- Covers the belt, alternator, clutch and bevel gearbox on a mower's deck. 300 a year.
- Datum: deck surface under the vertical cutter spindle; x ahead, y left, z up, in mm.
- Deck threads, M6: (0, 170), (−164, 170), (0, −251), (−126, −251).
- Gearbox: 120 across, top at z 234. Clutch: 122 across, axis y 0, z 166, from x −118 to −70, where it ends in a flange 116 square.
- Alternator: 124 across, axis y −156, z 98, from x −140 to −40; it shifts 8 either way sideways to set the belt. Belt pulleys: x −174 to −156.
- Engine front, with its bolt heads: x −174 within 70 of the middle.
- The muffler overhangs: x up to −146 with its screw heads, y 99 to 256, from z 285 upwards. The guard must come off upwards with the engine in place.
- Separate plates close the belt space: behind and on the left they are welded to the guard, ahead one is held by the clutch's screws.
- Hands, grass and rain must stay out; no working load.

With no working load, 1.5 mm DC01 is stiff enough once folded, and light to lift. A flat top at z 260 clears the gearbox by about 25 mm.

The two sides differ because the contents do. On the left, one wall falls steeply, at 69°, to the deck. On the right, a 34° shoulder 212 mm long passes over the alternator, then an upright wall stands about 12 mm outside it, which leaves room for belt setting. The shoulder's tail reaches back to x −180, behind the pulley.

The muffler governs removal. The left wall is cut back to x −140, except for its top and a 32 mm strip at the foot that reaches the rear bolt. The guard rises until that strip is just under the muffler, moves 36 mm ahead, and lifts out.

Both feet are 30 mm wide, with 7.5 mm holes for the scatter of so many bends. A sloping nose covers the upper part of the gearbox in front. All bends are straight, so laser and brake suffice. Powder coated.

The model, in CadQuery:

```python
"""Drive guard. Covers belt, alternator, clutch and bevel gearbox.

The spindle stands at x = 110, and z = 0 is the underside of the flat top, 258.5 above the deck. DECK_Z and GUARD_Z are heights above the ground.
"""

import math
import cadquery as cq

RIGHT, LEFT = -1, 1
SIDES = (RIGHT, LEFT)
CLEAR = {3: 3.4, 4: 4.5, 5: 5.5, 6: 6.6, 8: 9, 10: 11}  # ISO 273 medium clearance holes
DECK_Z = 170
GUARD_T, GUARD_R, GUARD_Z, GUARD_X, GUARD_Y = 1.5, 2, 430, (-62, 134), 52
GUARD_LEFT, GUARD_RIGHT, GUARD_SHOULDER, GUARD_FOOT, GUARD_NOSE = 69, 34, 212, 30, (64, 95)
GUARD_SIDE_X, GUARD_RELIEF = 128, (-30, 120, 32)  # the left wall is cut back to this x, from this length to so much above its foot, to pass the muffler
GUARD_TAIL = (-70, 40)  # from this length the right shoulder reaches back to this x, behind the belt
GUARD_BOLTS = [(-16, -251), (-54, 170), (110, -251), (110, 170)]


def sind(angle):
    return math.sin(math.radians(angle))


def cosd(angle):
    return math.cos(math.radians(angle))


def flange_plane(face, at, way, angle, t, r):
    """For a sheet on `face` that is folded up by `angle` at the point `at`, toward `way`: the plane at the root, the height of the bend's axis above it, and the flange's plane, whose y runs away from the bend."""
    root = cq.Plane(face.toWorldCoords(at), face.xDir * way[1] - face.yDir * way[0], face.zDir)
    axis = t + r if angle > 0 else -r
    origin = root.toWorldCoords((0, axis * sind(angle), axis * (1 - cosd(angle))))
    return root, axis, cq.Plane(origin, root.xDir, root.zDir * cosd(angle) - root.yDir * sind(angle))


def bend(face, at, way, span, angle, t, r):
    """The bend over `span` of an edge, and the plane of its flange."""
    root, axis, flange = flange_plane(face, at, way, angle, t, r)
    fold = (
        cq.Workplane(cq.Plane(root.origin, root.xDir, root.yDir * -1))
        .moveTo((span[0] + span[1]) / 2, t / 2)
        .rect(span[1] - span[0], t)
        .revolve(abs(angle), (0, axis), (1 if angle > 0 else -1, axis))
    )
    return fold, flange


def between(plane, x, y):
    """A rectangle of sheet between two x and two y."""
    return (
        cq.Workplane(plane)
        .moveTo((x[0] + x[1]) / 2, (y[0] + y[1]) / 2)
        .rect(x[1] - x[0], y[1] - y[0])
        .extrude(GUARD_T)
    )


floor = DECK_Z - GUARD_Z + GUARD_T
top = cq.Plane.named("XY")
guard = between(top, GUARD_X, (-GUARD_Y, GUARD_Y))

span = (3 - GUARD_Y, GUARD_Y - 3)
fold, nose = bend(top, (GUARD_X[1], 0), (1, 0), span, -GUARD_NOSE[0], GUARD_T, GUARD_R)
guard = guard.union(fold).union(between(nose, span, (0, GUARD_NOSE[1])))

for s in SIDES:
    span, slope = sorted((s * GUARD_X[0], s * GUARD_SIDE_X)), GUARD_LEFT if s == LEFT else GUARD_RIGHT
    fold, wall = bend(top, (0, s * GUARD_Y), (0, s), span, -slope, GUARD_T, GUARD_R)
    guard = guard.union(fold)
    if s == RIGHT:
        guard = guard.union(between(wall, span, (0, GUARD_SHOULDER)))
        span = (-GUARD_SIDE_X, -GUARD_TAIL[0])
        guard = guard.union(between(wall, span, (GUARD_TAIL[1], GUARD_SHOULDER)))
        fold, wall = bend(wall, (0, GUARD_SHOULDER), (0, 1), span, slope - 90, GUARD_T, GUARD_R)
        guard = guard.union(fold)
        slope = 90
    length = (wall.origin.z - floor - (GUARD_R + GUARD_T) * (1 - cosd(slope))) / sind(slope)
    if s == LEFT:
        guard = guard.union(between(wall, span, (0, GUARD_RELIEF[1])))
        guard = guard.union(between(wall, (GUARD_RELIEF[0], GUARD_SIDE_X), (0, length)))
        span = (GUARD_TAIL[0], GUARD_SIDE_X)
    guard = guard.union(between(wall, span, (length - GUARD_RELIEF[2] if s == LEFT else 0, length)))

    fold, foot = bend(wall, (0, length), (0, 1), span, slope, GUARD_T, GUARD_R)
    holes = (
        cq.Workplane(foot)
        .pushPoints([(s * x, abs(y - foot.origin.y)) for x, y in GUARD_BOLTS if y * s > 0])
        .circle((CLEAR[6] + 0.9) / 2)
        .extrude(GUARD_T)
    )
    flange = (
        between(foot, span, (0, GUARD_FOOT))
        .edges("|Z")
        .edges(">Y" if s == LEFT else "<Y")
        .fillet(5)
        .cut(holes)
    )
    guard = guard.union(fold).union(flange)

result = guard
```
